This insulating plate shuts the contact chamber of a battery switch and carries its three studs; 100,000 a year. Datum: its chamber face; angles from the top, anticlockwise as seen from the chamber.

- Chamber rim: 51.2 to 56.7 mm across, sealed by a 52 x 1.5 mm O-ring; sealant shuts the stud and screw holes inside it. Blocks 8.4 mm wide stand against its outside at each quarter.
- Four 2.9 mm screws, 23.5 mm out, at -15, 80, 147 and -113°.
- Studs 15.5 mm out, at ±48° and 180°, with 10.5 mm shoulders and heads 13 mm across flats. Battery heads reach from 0 to 4 mm, the common head from -0.5 to 2. Nuts are tightened to 7 N·m.
- A link, 13 x 2 mm, runs from the common head to the axis, top at 4 mm.
- A turning contact presses with 75 N. Its feet run at 13 mm radius and need level support lower than 8 mm below the axis.
- Behind, lugs for 50 mm² cable must stay apart, and a cover screw needs a seat at -17 mm.

Studs may reach 130 °C, in damp air.

Heat, damp and live studs side by side point to flame-retardant PBT-GF30, which takes up little water. It is moulded, with pockets on one face and ribs on the other, so the tool simply opens.

The disc is 60 mm across and 3 mm thick. A raised edge centres it on the chamber's rim and is open at the four blocks. The O-ring's groove is 1.15 mm deep, a squeeze of 23%.

Hexagon pockets, 13.2 mm across flats, stop the studs from turning. The shallow common head is the worst case: 7,000 / (6 x 2.5) = 470 N on each half flat of 3.75 x 2.5 mm, about 50 MPa on average and more at the corners.

A circular track carries the contact's idle feet level with the heads low down. It drops 0.5 mm round the batteries, so the plastic there takes no force from the copper faces. Behind, three ribs 14 mm high part the lugs and meet at the cover screw's post.

CAD program (CadQuery, mm):

```python
"""Terminal plate. The face that shuts the chamber is z = 0."""

from math import radians, tan
import cadquery as cq

DRAFT = 0.6
WALL = 2.3
PLAY = 0.15
CLOSE = 0.1
ROOT_R = 0.5
RING_R = 28.5
NOTCH_D = 5.2
NOTCH_W = 3.8
CHAMBER_R = 25.6
PLATE_Z = 27
PILOT_D = 2.4
SCREW_HOLE = 3.2
SCREW_BOSS = 6
SCREW_R, SCREW_ANGLES = 23.5, (-15, 80, 147, -113)  # uneven, so that the plate fits one way only
GLAND_W = 2.1
SEAL_BORE = 52
SEAL_DEPTH = 1.15
STUD_R = 15.5
STUD_ANGLE = 48
SHOULDER_D = 10.5
HEAD_AF = 13
HEAD_H = 4
COMMON_H = 2.5
PLATE_D, PLATE_T, REGISTER_H, COLLAR = 60, 3, 3, 2.2
TRACK_W, TRACK_DROP, LAND_Y, LAND_RAMP = 3.6, 0.5, -8, 4
RIB_T, RIB_H, RIB_L = 1.8, 14, 19
LINK_T = 2
ARC_R = 13
CONTACT_Z = PLATE_Z + HEAD_H
STUD_Z = PLATE_Z - PLATE_T
RIB_Z = STUD_Z - RIB_H
LINK_Z = CONTACT_Z - LINK_T


def spot_at(r, angle):
    """A place r from the centre, turned by angle from +y."""
    return cq.Location((0, 0, 0), (0, 0, 1), angle) * cq.Location((0, r, 0))


SCREW_SPOTS = [spot_at(SCREW_R, angle) for angle in SCREW_ANGLES]
STUD_SPOTS = [spot_at(STUD_R, angle) for angle in (STUD_ANGLE, -STUD_ANGLE, 180)]  # 1, 2, common


def lean(height, angle=DRAFT):
    return abs(height) * tan(radians(angle))


def root_at(z):
    """Picks the edges that lie at height z, inside the chamber."""
    return lambda e: (
        all(abs(e.positionAt(k).z - z) < 0.01 for k in (0, 0.5, 1))
        and e.startPoint().Length < CHAMBER_R
    )


def post(d, z0, z1, draft=DRAFT):
    """A round post or core pin, d across at z0, that narrows toward z1."""
    return (
        cq.Workplane("XZ")
        .polyline([(0, z0), (d / 2, z0), (d / 2 - lean(z1 - z0, draft), z1), (0, z1)])
        .close()
        .revolve(360, (0, 0), (0, 1))
    )


def block(length, width, height, draft=DRAFT):
    """A rectangular block on z = 0 that narrows toward height."""
    d = 2 * lean(height, draft)
    return (
        cq.Workplane("XY")
        .rect(length, width)
        .workplane(offset=height)
        .rect(length - d, width - d)
        .loft(ruled=True)
        .val()
    )


def hexagon(flat_r, height, draft=DRAFT):
    """A hexagonal block on z = 0, flat_r from centre to flat, that narrows toward height."""
    corner = 2 / cq.Vector(1, 0, 0).dot(cq.Vector(3**0.5 / 2, 0.5, 0))
    return (
        cq.Workplane("XY")
        .polygon(6, flat_r * corner)
        .workplane(offset=height)
        .polygon(6, (flat_r - lean(height, draft)) * corner)
        .loft(ruled=True)
        .val()
    )


pocket, link, track = HEAD_AF / 2 + CLOSE, LINK_Z - PLATE_Z, HEAD_H - TRACK_DROP

# register on the chamber's rim, open at the four blocks
notch = block(NOTCH_D, NOTCH_W + 3 * WALL, REGISTER_H, -3)
plate = (
    post(PLATE_D, -PLATE_T, REGISTER_H)
    .cut(post(2 * RING_R, 0, REGISTER_H, -3))
    .cut(cq.Workplane("XY").polarArray(RING_R, 0, 360, 4).eachpoint(lambda loc: notch.moved(loc)))
)

# groove for the O-ring
plate = plate.cut(
    cq.Workplane("XY").circle(SEAL_BORE / 2 + GLAND_W).circle(SEAL_BORE / 2).extrude(-SEAL_DEPTH)
)

# the insulating track, and collars round the heads
plate = plate.union(
    post(2 * ARC_R + TRACK_W, 0, HEAD_H).cut(post(2 * ARC_R - TRACK_W, 0, HEAD_H, -DRAFT))
)
collar = hexagon(pocket + COLLAR, HEAD_H)
for spot in STUD_SPOTS:
    plate = plate.union(cq.Workplane(obj=collar.moved(spot)))
plate = plate.edges().filter(root_at(0)).fillet(ROOT_R)

# the track falls round the batteries' heads; beyond LAND_Y it carries the idle feet level with them
plate = plate.cut(
    cq.Workplane("YZ")
    .polyline([(LAND_Y, HEAD_H), (LAND_Y + LAND_RAMP, track), (RING_R, track), (RING_R, HEAD_H)])
    .close()
    .extrude(RING_R, both=True)
)

# a rib under the link
plate = plate.union(
    cq.Workplane("XY", origin=(0, -STUD_R / 2, 0))
    .slot2D(STUD_R + RIB_T, RIB_T, 90)
    .extrude(link, taper=DRAFT)
)

# ribs between the lugs
rib = block(RIB_L, RIB_T, -RIB_H).moved(cq.Location((0, 0, -PLATE_T)))
plate = plate.union(
    cq.Workplane("XY").polarArray(RIB_L / 2, 90, 360, 3).eachpoint(lambda loc: rib.moved(loc))
)
plate = plate.union(post(SCREW_BOSS, RIB_Z - PLATE_Z, -PLATE_T, -DRAFT))  # post for the cover's screw
plate = plate.edges().filter(root_at(-PLATE_T)).fillet(ROOT_R)

# pockets that keep the studs from turning
for spot, floor in zip(STUD_SPOTS, (0, 0, link - COMMON_H)):
    recess = hexagon(pocket, HEAD_H - floor, -DRAFT)
    plate = plate.cut(cq.Workplane(obj=recess.moved(cq.Location((0, 0, floor)) * spot)))

# channel for the link
channel = block(2 * pocket, STUD_R, LINK_T, -DRAFT)
plate = plate.cut(cq.Workplane(obj=channel.moved(cq.Location((0, -STUD_R / 2, link)))))

plate = (
    plate.cut(post(PILOT_D, RIB_Z - PLATE_Z, -PLATE_T))
    .cut(
        cq.Workplane("XY")
        .pushPoints(STUD_SPOTS)
        .circle(SHOULDER_D / 2 + PLAY)
        .extrude(PLATE_Z, both=True)
    )
    .cut(
        cq.Workplane("XY")
        .pushPoints(SCREW_SPOTS)
        .circle(SCREW_HOLE / 2)
        .extrude(PLATE_Z, both=True)
    )
)

result = plate
```
